- Needed: 5,000 a year, one on each ionizing air bar. It hangs the 0.5 kg bar from two brackets and closes the top of its plastic housing.
- Datum: the seam on top of the housing (z = 0, up positive) and the centre plane (y = 0).
- Housing: ABS, 342 mm long and 32 mm wide. Two hooks: stems at y ±12.5 to ±13.7, with lips out to ±14.5 between z 1.4 and 2.4.
- Brackets: M5 screws into square nuts 12 × 12 × 4 mm, at any spacing; screws enter 5.5 mm at most.
- End caps: 2.9 × 16 mm screws at y ±10, z −0.5, reaching 12 mm past the housing's ends. One cap holds the rail fast, the other only guides it. At the fixed end one screw holds only an earth lug.
- Circuit board below: 1.6 mm thick, rear face at y −4.9, top edge at z −3.9.
- Temperature: 0 to 50 °C.

The brackets' spacing varies, so a slot over the full length beats fixed holes, and a constant section suits extrusion. 6063-T6 takes the screw clamping without the creep of plastic.

The T-slot is 12.5 × 4.5 mm with a 5.5 mm mouth: the 12 mm nut slides but can't turn. Its lips and floor are 1.5 mm thick. Beside it, two channels slide over the housing's hooks with 0.2 mm of play sideways. Two ribs below guide the board's top edge.

ABS moves more with heat than aluminium, by up to about 0.7 mm here. The rail is therefore 341 mm long, 1 mm short of the housing. At the fixed end, screws cut into 2.3 mm ports that run along the section. At the free end these are drilled out to 3.2 mm, 13 mm deep, so the screws act as sliding pins.

The part in CadQuery (millimetres):

```python
"""Rail. Z = 0 lies 53.5 below the brief's datum, the housing's seam; the free end is at +X."""

import cadquery as cq

END = 171  # half the housing's length
HALF = 16  # half the width
SEAM, TOP = 53.5, 57.5
TOP_R = 2
WALL, PLAY = 2, 0.2
SLIDE = 0.4  # play where something slides along an extrusion
INNER = HALF - WALL
SLOT_W, SLOT_H, SLOT_MOUTH, RAIL_WALL = 12.5, 4.5, 5.5, 1.5  # T-slot for M5 square nuts 12 x 12 x 4; screws enter 5.5 at most
RAIL_Z = TOP - SLOT_H - 2 * RAIL_WALL
RAIL_GAP = 1  # at the free end: the housing shrinks 0.5 more than the rail at 0 C, and grows 0.7 more at 50 C
RAIL_L = 2 * END - RAIL_GAP
HOOK_Y, HOOK_T, HOOK_LIP = 12.5, 1.2, 1
HOOK_TOP = SEAM + 2 * HOOK_LIP + SLIDE
PILOT_D = 2.3
PIN_HOLE_D, PIN_HOLE_L = 3.2, 13  # in which the rail's free end slides on the end cap's screws
HIGH_Z = 53
TOP_SCREWS = [(side * 10, HIGH_Z) for side in (-1, 1)]
FLANGE_T = 1
SWITCH_H = 6
BUTTON_GAP = 0.5
BOARD_T = 1.6
GUIDE_H = 1.5
GUIDE_T = 1.2
BOARD_Y = -INNER + FLANGE_T + BUTTON_GAP + SWITCH_H + BOARD_T  # its rear face

front, rear, under = BOARD_Y - BOARD_T - PLAY, BOARD_Y + PLAY, TOP - RAIL_WALL
port_y = TOP_SCREWS[1][0]
port_dy, port_dz = 0.566772, 1.000634  # from the screw port's axis to where its flanks meet the bore

# T-slot, hook channel and screw port
rail = (
    cq.Workplane("YZ")
    .moveTo(0, RAIL_Z)
    .lineTo(port_y - 0.9, RAIL_Z)
    .lineTo(port_y - port_dy, HIGH_Z - port_dz)
    .threePointArc((port_y, HIGH_Z + PILOT_D / 2), (port_y + port_dy, HIGH_Z - port_dz))
    .lineTo(port_y + 0.9, RAIL_Z)
    .lineTo(HOOK_Y - PLAY, RAIL_Z)
    .lineTo(HOOK_Y - PLAY, HOOK_TOP + SLIDE)
    .lineTo(HOOK_Y + WALL + PLAY, HOOK_TOP + SLIDE)
    .lineTo(HOOK_Y + WALL + PLAY, SEAM + HOOK_LIP)
    .lineTo(HOOK_Y + HOOK_T + PLAY, SEAM + HOOK_LIP)
    .lineTo(HOOK_Y + HOOK_T + PLAY, SEAM)
    .lineTo(HALF, SEAM)
    .lineTo(HALF, TOP)
    .lineTo(SLOT_MOUTH / 2, TOP)
    .lineTo(SLOT_MOUTH / 2, under)
    .lineTo(SLOT_W / 2, under)
    .lineTo(SLOT_W / 2, under - SLOT_H)
    .lineTo(0, under - SLOT_H)
    .close()
    .extrude(RAIL_L / 2, both=True)
    .mirror("XZ", union=True)
)

# board groove
guides = (
    cq.Workplane("YZ")
    .pushPoints([(y, RAIL_Z - GUIDE_H / 2) for y in (front - GUIDE_T / 2, rear + GUIDE_T / 2)])
    .rect(GUIDE_T, GUIDE_H)
    .extrude(RAIL_L / 2, both=True)
)

rail = (
    rail.union(guides)
    .edges("|X and >Z and (<Y or >Y)")
    .fillet(TOP_R)
    .edges("|X")
    .filter(lambda e: abs(e.Center().y) < INNER - PLAY or e.Center().z < TOP - TOP_R - PLAY)
    .fillet(0.3)
)

pin_holes = (
    cq.Workplane("YZ", origin=(RAIL_L / 2, 0, 0))
    .pushPoints(TOP_SCREWS)
    .circle(PIN_HOLE_D / 2)
    .extrude(-PIN_HOLE_L)
)

result = rail.cut(pin_holes)
```
